Design the tube that joins a lens barrel to a camera and is the part by which the whole lens is held. Heights count from the barrel's top face, where there is an M24 x 0.75 inside thread 6.5 mm deep in a 30 mm body. The holder has a 28 mm bore from 14 to 34 mm, with three M3 set screws at 24.5; the lens enters it from below and must stop at 14. The camera's adapter has a 22 mm bore 10.2 mm deep, seats at 46 mm, and has two M3 screws at 51.5; it must turn for squaring and stay on when loosened. Light needs 17 mm clear. A cable may pull 5 N sideways 85 mm above the camera's seat; yearly need, 20, used indoors in damp air.

Three diameters do the work. The lowest, 30 mm, ends in a shoulder at 14 mm that stops against the holder's underside, so the lens always returns to the same height. The neck is 27.97 mm for the holder's 28 mm bore, and the nose 21.94 mm, loose enough for the camera to turn.

Neck and nose are turned in one holding, so the camera stays in line with the holder. The tube is then held by its neck in a collet while the thread and the face above it are cut, which brings the barrel into the same line. Aluminium, anodised black, suits a light tube with a 17 mm bore.

Each fit has a groove 4.15 mm wide and about 1 mm deep under the M3 screws. Screw marks then stay below the sliding surface, and a screw left in the nose's groove keeps the loosened camera from lifting off. The nose is weakest there, 20 mm outside and 17 inside. The cable's 5 N at 85 mm gives about 1 MPa, so the 1.5 mm wall is ample.

The male thread, 6 mm long with its relief, is undercut at its root, so the shoulder closes on the barrel.

The model, in FreeCAD:

```python
"""Rear tube."""

import FreeCAD as App
import Part
from FreeCAD import Vector

PLAY = 0.03  # comes off the neck's diameter once, and off the nose's twice
BREAK = 0.5  # edge chamfers and lead-ins
HOLDER_Z = 194
HOLDER_GRIP_Z = 10.5
REAR_TUBE_Z = 180
ADAPTER_Z = 226
BARREL_D = 30
NECK_D = 28
TUBE_BORE = 17
TUBE_THREAD = (24, 0.75)
NOSE_D = 22
NOSE_L = 10
GRIP_GROOVE_W = 4.15
GRIP_GROOVE_DEPTH = 1
ADAPTER_SCREW_Z = 5.5


def half_section(outside, inside):
    """Outside and bore of a round piece, both as (diameter, z) from the lower end up."""
    return [Vector(d / 2, 0, z) for d, z in outside + inside[::-1]]


NECK_Z, NOSE_Z = HOLDER_Z - REAR_TUBE_Z, ADAPTER_Z - REAR_TUBE_Z
REAR_OUTSIDE = [(TUBE_THREAD[0] - 1, -6), (TUBE_THREAD[0], BREAK - 6), (TUBE_THREAD[0], 0), (BARREL_D - 1, 0), (BARREL_D, BREAK), (BARREL_D, NECK_Z), (NECK_D - PLAY, NECK_Z), (NECK_D - PLAY, NOSE_Z - BREAK),
                (NECK_D - 1, NOSE_Z), (NOSE_D - 2 * PLAY, NOSE_Z), (NOSE_D - 2 * PLAY, NOSE_Z + NOSE_L - BREAK), (NOSE_D - 1, NOSE_Z + NOSE_L)]
REAR_RELIEF = (TUBE_THREAD[0] - 1.2, -1.5, 0)
REAR_GROOVES = [(d - 2 * GRIP_GROOVE_DEPTH, z - GRIP_GROOVE_W / 2, z + GRIP_GROOVE_W / 2) for d, z in ((NECK_D, NECK_Z + HOLDER_GRIP_Z), (NOSE_D, NOSE_Z + ADAPTER_SCREW_Z))]

points = half_section(REAR_OUTSIDE, [(TUBE_BORE, REAR_OUTSIDE[0][1]), (TUBE_BORE, REAR_OUTSIDE[-1][1])])
profile = Part.Face(Part.makePolygon(points + points[:1]))
tube = profile.revolve(Vector(0, 0, 0), Vector(0, 0, 1), 360)
for d, z0, z1 in [REAR_RELIEF, *REAR_GROOVES]:
    ring = Part.makeCylinder(BARREL_D, z1 - z0, Vector(0, 0, z0))
    ring = ring.cut(Part.makeCylinder(d / 2, z1 - z0, Vector(0, 0, z0)))
    tube = tube.cut(ring)

result = tube.removeSplitter()
Part.show(result)
```
